The wheel passes a servo motor's torque to the hollow input gear of a robot's swivel reducer.

Datum: the input gear's seat, heights upward in mm.

- Input gear: spigot 70 across and 5 high; six M6 threads on an 88 circle.
- Motor pinion: 18 teeth, module 2, 20°, 87 from the wheel's axis, reaching from −2 to 21.
- Ratio 69 : 18.
- Ball bearing 70 × 90 × 10 carries the wheel's upper end, from 24 to 34.
- A fixed tube, 60 across, passes through the middle and must not be touched.
- The gear room is 150 across; its roof is at 24.
- Motor peak 71 N m; wheel speed up to 1,000 rpm, both ways, in grease.
- 400 a year.

At peak the pinion pushes with 71 / 0.018 = 3,940 N. On a 20 mm face that bends the teeth at about 3,940 / (20 × 2 × 0.43) = 230 MPa, reversing, so I take case-hardened 16MnCr5. The blank is turned from hollow bar and the 69 teeth are hobbed. Bore and bearing seat are ground after hardening.

The tip circle of 142 mm leaves 4 mm to the room's wall. A 70 mm recess, 6 mm deep, centres the wheel on the spigot. The 63 mm bore clears the tube by 1.5 mm all round.

Six M6 screws must hold 272 N m by friction, 6.2 kN at their circle. At 10 kN each and a friction of 0.12 they give 7.2 kN. Their heads are sunk 7 mm, so nothing stands above the teeth. A 76 mm shoulder meets the bearing at 24 mm.

CAD program (build123d, mm):

```python
"""Swivel wheel. Its teeth lie between two bearings: one above them, on its hub, and one below them, on the input gear"""

import math
from dataclasses import dataclass, replace
from types import SimpleNamespace as Sizes
from build123d import *

CUT = Mode.SUBTRACT


def shifted(plane, at):
    return Plane(plane.from_local_coords(at), plane.x_dir, plane.z_dir)


def top(z, x=0, y=0):
    return shifted(Plane.XY, (x, y, z))


def polar(radius, angle):
    return radius * math.cos(math.radians(angle)), radius * math.sin(math.radians(angle))


def circle_of(pcd, count, start=0):
    return tuple(polar(pcd / 2, start + 360 * k / count) for k in range(count))


@dataclass
class Bolts:
    """A bolted joint: its face (z toward the heads), the holes on it, thread, clamped thickness and screw length."""
    plane: Plane
    points: tuple
    size: int
    grip: float
    length: int
    kind: str = "ISO4762"

    def on(self, plane):
        return replace(self, plane=plane)

    def seats(self, frame=Location()):
        return [frame * self.plane.location * Pos(u, v, self.grip) for u, v in self.points]


LEAD_IN = 0.5
LIGHT_PRESS = 0.01  # k5, under a thin bearing ring
CLEAR = {3: 3.4, 4: 4.5, 5: 5.5, 6: 6.6, 8: 9, 10: 11, 12: 13.5, 14: 15.5}
COUNTERBORE = {4: 8, 5: 10, 6: 11, 8: 15, 10: 18, 12: 20, 14: 24}
BEARINGS = {"6001": (12, 28, 8), "6201": (12, 32, 10), "6005": (25, 47, 12), "6807": (35, 47, 7), "6808": (40, 52, 7), "6814": (70, 90, 10), "6908": (40, 62, 12), "6909": (45, 68, 12)}
CABLE_TUBE = 60
SWIVEL_MODULE = 2
SWIVEL_WHEEL = 69
WHEEL_Z = 232
WHEEL_FACE = 20
WHEEL_BORE = 70
GEAR_ROOF = 256
TUBE_WAY = CABLE_TUBE + 3
WHEEL_SCREWS = Bolts(top(WHEEL_Z), circle_of(88, 6), 6, 13, 20)
BACKLASH = 0.07
FEATURES = []  # the machined features, in the order in which they are drawn


def feature(kind, name, plane, **sizes):
    FEATURES.append(Sizes(kind=kind, name=name, plane=plane, **sizes))


def outline(corners):
    """A polygon of (u, v) or (u, v, corner radius)."""
    with BuildSketch(mode=Mode.PRIVATE) as sketch:
        points = [c[:2] for c in corners]
        area = sum(a[0] * b[1] - a[1] * b[0] for a, b in zip(points, points[1:] + points[:1]))
        Polygon(*(points if area > 0 else points[::-1]), align=None)
        for u, v, radius in (c for c in corners if len(c) > 2 and c[2]):
            fillet(sketch.vertices().sort_by_distance((u, v, 0))[0], radius)
    return sketch.sketch


def laid(plane, sketch):
    return [face.moved(plane.location) for face in sketch.faces()]


def spun(profile, plane=Plane.XY, mode=Mode.ADD):
    """A profile of (radius, z) or (radius, z, corner radius), revolved about the plane's normal."""
    revolve(laid(Plane(plane.origin, plane.x_dir, -plane.y_dir), outline(profile)), Axis(plane.origin, plane.z_dir), mode=mode)


def sunk(plane, points, profile):
    with BuildPart(mode=Mode.PRIVATE) as hole:
        spun(profile)
    add([hole.part.moved(shifted(plane, p).location) for p in points], mode=CUT)


def drilled(name, plane, points, d, depth, end="through", fit=False):
    """Holes that end "through", "flat" (counterbores and spot faces), in the drill's "point", or are "reamed" H7 and blind. A fit is reamed right down to the point."""
    feature("drill", name, plane, points=points, d=d, depth=depth, end=end, fit=fit)
    pilot, slope = (d - 0.2) / 2, math.tan(math.radians(20))
    tips = {"reamed": [(0, -depth - 1 - pilot * slope), (pilot, -depth - 1), (pilot, -depth)], "point": [(0, -depth - d / 2 * math.tan(math.radians(31)))]}
    sunk(plane, points, [*tips.get(end, [(0, -depth)]), (d / 2, -depth), (d / 2, 0), (0, 0)])


def holes_for(name, bolts, sink=0):
    """Clearance holes through the clamped piece, under counterbores or spot faces of the depth sink."""
    if sink:
        drilled(name + " seats", bolts.plane.offset(bolts.grip + sink), bolts.points, COUNTERBORE[bolts.size], sink, "flat")
    drilled(name, bolts.plane.offset(bolts.grip), bolts.points, CLEAR[bolts.size], bolts.grip)


def stepped(start, steps, side):
    """(radius, z) along steps of (diameter, end), with every free corner chamfered; side is 1 outside, -1 in a bore."""
    points = []
    for k, (d, end) in enumerate(steps):
        for z, other, way in ((start, k - 1, 1), (end, k + 1, -1)):
            free = not 0 <= other < len(steps) or side * (d - steps[other][0]) > 3 * LEAD_IN
            points += [(d / 2 - side * LEAD_IN, z), (d / 2, z + way * LEAD_IN)][::way] if free else [(d / 2, z)]
        start = end
    return points


def turned_to(outside, inside):
    feature("turn", "profile", Plane.XY, outside=outside, inside=inside)
    spun(outside + (inside[::-1] or [(0, outside[-1][1]), (0, outside[0][1])]))


def turned(start, outside, inside=()):
    turned_to(stepped(start, outside, 1), stepped(start, inside, -1))


def tooth_gap(module, teeth, addendum=1.0, dedendum=1.25, backlash=BACKLASH):
    """The gap between two 20 degree involute teeth, centred on +x."""
    pitch, pressure = module * teeth / 2, math.radians(20)
    base, root, tip = pitch * math.cos(pressure), pitch - dedendum * module, pitch + (addendum + 0.15) * module

    def flank(radius, side):
        roll = math.acos(min(base / radius, 1))
        half = (math.pi * module / 2 + backlash) / (2 * pitch) + math.tan(roll) - roll - math.tan(pressure) + pressure
        return polar(radius, side * math.degrees(half))

    low = max(base, root)
    with BuildSketch(mode=Mode.PRIVATE) as gap:
        with BuildLine():
            for side in (1, -1):
                ThreePointArc(flank(low, side), flank(0.6 * low + 0.4 * tip, side), flank(tip, side))
                Line(flank(tip, side), (tip + module, 0))
                if low > root:
                    Line(flank(root, side), flank(low, side))
            Line(flank(root, 1), flank(root, -1))
        make_face()
    return gap.sketch


def hobbed(module, teeth, start, end, turn=0, backlash=BACKLASH, **form):
    """Spur teeth; one is centred on +x, or turn degrees on."""
    feature("hob", "teeth", Plane.XY, module=module, teeth=teeth, start=start, end=end, backlash=backlash)
    gap = tooth_gap(module, teeth, backlash=backlash, **form).face()
    extrude([gap.moved(Pos(0, 0, start) * Rot(0, 0, turn + (k + 0.5) * 360 / teeth)) for k in range(teeth)], end - start, dir=(0, 0, 1), mode=CUT)


(hub, _, width), shoulder = BEARINGS["6814"], GEAR_ROOF - WHEEL_Z
with BuildPart() as wheel:
    turned(0, [(SWIVEL_MODULE * (SWIVEL_WHEEL + 2), WHEEL_FACE), (hub + 6, shoulder), (hub + LIGHT_PRESS, shoulder + width)], [(WHEEL_BORE, 6), (TUBE_WAY, shoulder + width)])
    hobbed(SWIVEL_MODULE, SWIVEL_WHEEL, 0, WHEEL_FACE)
    holes_for("screws", WHEEL_SCREWS.on(Plane.XY), sink=WHEEL_FACE - WHEEL_SCREWS.grip)

result = wheel.part
```
